Sheets stacked on a servo motor's shaft carry its magnets and pass their torque on, 22 N m at peak. Angles are counted from the shaft's key.

- The stack is 60 mm long, of 120 sheets; 1,200,000 sheets a year.
- The shaft's seat is 34.03 mm across, and the sheets must grip it. Its key is 10 mm wide, with its top 20 mm from the axis.
- Sixteen magnets lie in two rows of eight, each row 30 mm long. A magnet is 20 mm wide and 4.2 mm thick in the middle, with a flat back 27 mm from the axis.
- The rows are turned 7.5° against each other, to smooth the torque. One sheet must serve both.
- The magnets must find their places by themselves while their glue cures.
- A band wraps them at 62.4 mm across, and the sheet must stay inside it.

One sheet can serve both skewed rows if it is turned over for the second. I set the first flat 3.75° off the keyway; flipped, it lies 3.75° off on the other side, which makes the 7.5°.

The rim is 59 mm across, cut by eight flats 20.2 mm wide. Between the flats the rim stands about 0.7 mm proud, enough to locate a magnet sideways with 0.1 mm of play at each edge. The bore is 34 mm, 0.03 mm under the seat. The keyway is 10.04 mm wide and ends 0.3 mm above the key, so that the key's top stays free. Four 5 mm holes lie on a 44 mm circle.

M400-50A, 0.5 mm thick, gives 120 sheets in 60 mm. Over a million a year call for stamping: seats, keyway and holes first, then bore and rim in one stroke, so that the rim runs true to the shaft.

The part in OpenSCAD (millimetres):

```openscad
// Rotor lamination. The keyway stands half the skew off a pole, so that the second row is the same sheet turned over.

$fn = 192;

QUARTERS = [0, 90, 180, 270];
SHEET_T = 0.5;
POLES = 8;
SKEW = 7.5;
CORE_D = 59;
CORE_FLAT_R = 27;
CORE_BORE = 34;
CORE_HOLE_D = 5;
CORE_HOLE_PCD = 44;
MAGNET_W = 20;
MAGNET_T = 4.2;
CORE_KEY = [10, 8, 56, 5];  // DIN 6885 A: width, height, length, depth in the shaft
KEY_ROOM = 0.3;
SLIDE = 0.02;

function polar(r, angle) = [r * cos(angle), r * sin(angle)];

function on_circle(pcd, angles) = [for (a = angles) polar(pcd / 2, a)];

DIAGONALS = [for (a = QUARTERS) a + 45];

module discs(points, d) {
    for (p = points)
        translate(p)
            circle(d = d);
}

// How far from the axis the hub's keyway ends.
function keyway_top(bore, key) = bore / 2 - key[3] + key[1] + KEY_ROOM;

CORE_HOLES = on_circle(CORE_HOLE_PCD, [for (a = DIAGONALS) a + SKEW / 2]);
POLE_ANGLES = [for (k = [0 : POLES - 1]) k * 360 / POLES + SKEW / 2];
MAGNET_SEAT_W = MAGNET_W + 0.2;

module sheet() {
    keyway_w = CORE_KEY[0] + 2 * SLIDE;

    linear_extrude(height = SHEET_T)
        difference() {
            circle(d = CORE_D);
            for (a = POLE_ANGLES)
                rotate(a)
                    translate([CORE_FLAT_R, -MAGNET_SEAT_W / 2])
                        square([MAGNET_T, MAGNET_SEAT_W]);
            circle(d = CORE_BORE);
            translate([0, -keyway_w / 2])
                square([keyway_top(CORE_BORE, CORE_KEY), keyway_w]);
            discs(CORE_HOLES, CORE_HOLE_D);
        }
}

sheet();
```
